- Holds the worm drive that swings a prosthetic thumb. Datum: wheel centre; the wheel turns about y, the worm lies along z at x 11.33.
- Wheel: radius 8.93 mm, 4.6 mm wide, with an 8 mm hub out to y −5.5. Its 5 mm shaft runs in bushes 7 mm across and 3 mm long.
- Worm: at each end a 9 mm thrust bearing and bush, from 5.3 to 11.1 mm off the centre. The motor's M6 x 0.5 nose, 3 mm long, enters from z 15.6.
- Frame: a flat face at x 23, with M2.5 screws at y −2, z 3.5 and 10.5.
- The thumb's bracket has arms 14.6 mm apart, from y −9.05 to 5.55. Its 8 mm wide web, 9.5 mm from the shaft, swings from −x by 18° toward +z and 72° toward −z, and must be stopped at those 72°.
- Loads: 1.4 N m about the shaft, 3.2 N m tilting it. Sweat; 300 a year.

Shaft and worm must keep their centre distance while the thumb tilts the shaft, so both sit in one block, milled from 6061-T6 and anodised.

It is 14.5 mm thick and fills the bracket with 0.05 mm on each side. The wheel's chamber runs from y −5.6 to 2.4, which leaves walls of 3.4 and 3.1 mm for the pressed bushes. These stand 11 mm apart, so 3.2 N m puts about 290 N on each, or 19 MPa. Their 0.02 mm press also leaves about 120 MPa of lasting tension in the 1.3 mm rim round them. In sweat, 7075-T6 can crack from about 50 MPa across its grain, so the block is of 6061-T6, which doesn't crack so. That yields at about 275 MPa, and the 290 N add only some 36 MPa in the rim.

The worm's parts all go in from one end through a straight 9 mm bore, and a circlip in a 9.4 mm groove keeps them there. The motor's nose screws into the other end, in line. A window 4.8 mm wide lets the wheel reach the worm.

A foot reaches to x 23, with two M2.5 threads 5.7 mm deep; the screws enter 5.4 mm. Threads of 6 mm with a common tap's lead would need cores 7.35 mm deep, which break into the worm's bore by 0.07 mm, and by more with the drill's point. So a bottoming tap cuts them, and their cores end at 6.6 mm. That leaves 0.7 mm of wall before the bore, and 0.4 mm at the drill's point. Toward −z a rounded horn meets the bracket's web at 72°, 10.6 mm from the shaft. There 1.4 N m gives 132 N.

The part in CadQuery (millimetres):

```python
"""Swing housing."""

import math
import cadquery as cq

SWING_AT = (-11, -15, 24.5)  # the wheel's centre in the whole hand's frame; the part itself is drawn round that centre
SWING_RANGE = (-18, 72)
PITCH = {1.6: 0.35, 2: 0.4, 2.5: 0.45, 3: 0.5, 4: 0.7, 5: 0.8, 6: 0.5}  # M6 x 0.5 is the nose of the thumb's gear heads
CORE = {1.6: 1.25, 2: 1.6, 2.5: 2.05, 3: 2.5, 4: 3.3, 5: 4.2, 6: 5.5}
LEAD_IN = 0.3
MOUNT_THREAD_L = 5.7  # with a bottoming tap's short lead, the cores end before the worm's bore
NOSE_D = 6
SCREW_THRUST = (4, 9, 4)
WORM_M = 0.6
WHEEL_TEETH = 26
WHEEL_W = 4.6
WORM_D = 7
WORM_X = 11.33
THROAT = 0.5  # the wheel is hollowed round the worm, so that its teeth bear along a line
WORM_HELIX = math.degrees(math.atan(WORM_M / WORM_D))
JOURNAL_Z = 5.3
WINDOW_Z = 8
WORM_THRUST, WORM_BUSH_L = SCREW_THRUST, 1.8  # at each end a thrust ball bearing F4-9M, then a bush
HOUSING_X = (5.7, 16.9)
HOUSING_Z = (-12.9, 15.6)
CLIP_D = 9.4
CLIP_GROOVE = 0.9
SWING_HOUSING_Y = (-9, 5.5)
CHAMBER_Y = (-5.6, 2.4)
SWING_BUSH_D = 7  # the bushes are pressed in, so the block is of 6061-T6: 7075-T6 can crack round them in sweat
SWING_LOBE_R = 4.8
SWING_STOP = (10.6, 1.2)  # a horn on the housing ends the swing: how far from the shaft it meets the bracket, and its radius
HOUSING_SCREWS = [(-11.5, 26.5), (-4.5, 26.5)]  # y, z in the whole hand's frame
BRACKET_W = 8
LEG_X = (12, 16)
X, Y, Z = cq.Vector(1, 0, 0), cq.Vector(0, 1, 0), cq.Vector(0, 0, 1)
FAR = 300  # through everything


def sin(degrees):
    return math.sin(math.radians(degrees))


def cos(degrees):
    return math.cos(math.radians(degrees))


def leaning(length, angle, start=(0, 0)):
    """The x, z that lies at this length from start, leaning from +z toward -x."""
    return start[0] - length * sin(angle), start[1] + length * cos(angle)


def belt(workplane, *rounds):
    """A line drawn tight, anticlockwise, round circles (x, y, r). No r: a corner. Negative r: a hollow."""
    rounds = [(*c, 0)[:3] for c in rounds]
    pairs = list(zip(rounds, rounds[1:] + rounds[:1]))
    normals = [
        math.degrees(math.atan2(b[1] - a[1], b[0] - a[0]) - math.acos((a[2] - b[2]) / math.dist(a[:2], b[:2])))
        for a, b in pairs
    ]

    def rim(c, angle):
        return c[0] + c[2] * cos(angle), c[1] + c[2] * sin(angle)

    line = workplane.moveTo(*rim(rounds[0], normals[-1]))
    for (a, b), before, normal in zip(pairs, normals[-1:] + normals, normals):
        if a[2]:
            sweep = (normal - before) % 360 - 360 * (a[2] < 0)
            line = line.threePointArc(rim(a, before + sweep / 2), rim(a, normal))
        line = line.lineTo(*rim(b, normal))
    return line.close()


def bore(at, along, d, depth):
    return cq.Solid.makeCylinder(d / 2, depth, cq.Vector(*at), along)


def mouth(at, along, d, size=LEAD_IN):
    """A lead-in chamfer on a bore."""
    return cq.Solid.makeCone(d / 2 + size, d / 2, size, cq.Vector(*at), along)


BEARING_END = JOURNAL_Z + WORM_THRUST[2] + WORM_BUSH_L
WHEEL_PITCH_R = WORM_M * WHEEL_TEETH / 2 / cos(WORM_HELIX)
WHEEL_TIP_R = WHEEL_PITCH_R + WORM_M + THROAT

TAIL_X = LEG_X[0] - SWING_AT[0]
TAIL_SCREWS = [(SWING_AT[2] - z, y - SWING_AT[1]) for y, z in HOUSING_SCREWS]

(x0, x1), (z0, z1), (reach, r) = HOUSING_X, HOUSING_Z, SWING_STOP
horn = leaning(BRACKET_W / 2 + r, 180 + SWING_RANGE[1], leaning(reach, 90 + SWING_RANGE[1]))
housing = belt(
    cq.Workplane("XZ", origin=(0, SWING_HOUSING_Y[1], 0)),
    (0, 0, SWING_LOBE_R),
    (0.8, -7.4, -2.1),
    (*horn, r),
    (x0, z0),
    (x1, z0),
    (x1 + 2.1, -1.6, -2.1),
    (TAIL_X, 0.5),
    (TAIL_X, z1),
    (x0, z1),
    (x0 - 2.1, 8.6, -2.1),
).extrude(SWING_HOUSING_Y[1] - SWING_HOUSING_Y[0])

chamber = cq.Workplane("XY", origin=(x0 - FAR, CHAMBER_Y[0], -FAR / 2)).box(
    FAR, CHAMBER_Y[1] - CHAMBER_Y[0], FAR, centered=False
)
housing = housing.cut(chamber)

# The seat of bearings and bushes, the circlip's groove, the motor's thread and the wheel's window
wheel_window = (
    cq.Workplane("YZ", origin=(x0 - 1, 0, 0))
    .rect(WHEEL_W + 0.2, 2 * WINDOW_Z)
    .extrude(WHEEL_TIP_R - (x0 - 1))
    .edges("|X")
    .fillet(1.6)
)
housing = (
    housing.cut(bore((WORM_X, 0, z0), Z, WORM_THRUST[1], BEARING_END - z0))
    .cut(mouth((WORM_X, 0, z0), Z, WORM_THRUST[1]))
    .cut(bore((WORM_X, 0, -BEARING_END), -Z, CLIP_D, CLIP_GROOVE))
    .cut(bore((WORM_X, 0, BEARING_END), Z, NOSE_D, z1 - BEARING_END))
    .cut(wheel_window)
)

housing = housing.cut(bore((0, SWING_HOUSING_Y[0], 0), Y, SWING_BUSH_D, SWING_HOUSING_Y[1] - SWING_HOUSING_Y[0]))
for y, inward in zip(SWING_HOUSING_Y, (Y, -Y)):
    housing = housing.cut(mouth((0, y, 0), inward, SWING_BUSH_D))

# Threaded holes; their cores go on for a bottoming tap's lead
for y, z in TAIL_SCREWS:
    housing = housing.cut(bore((TAIL_X, y, z), -X, 2.5, MOUNT_THREAD_L))
    housing = housing.cut(bore((TAIL_X, y, z), -X, CORE[2.5], MOUNT_THREAD_L + 2 * PITCH[2.5]))

result = housing
```
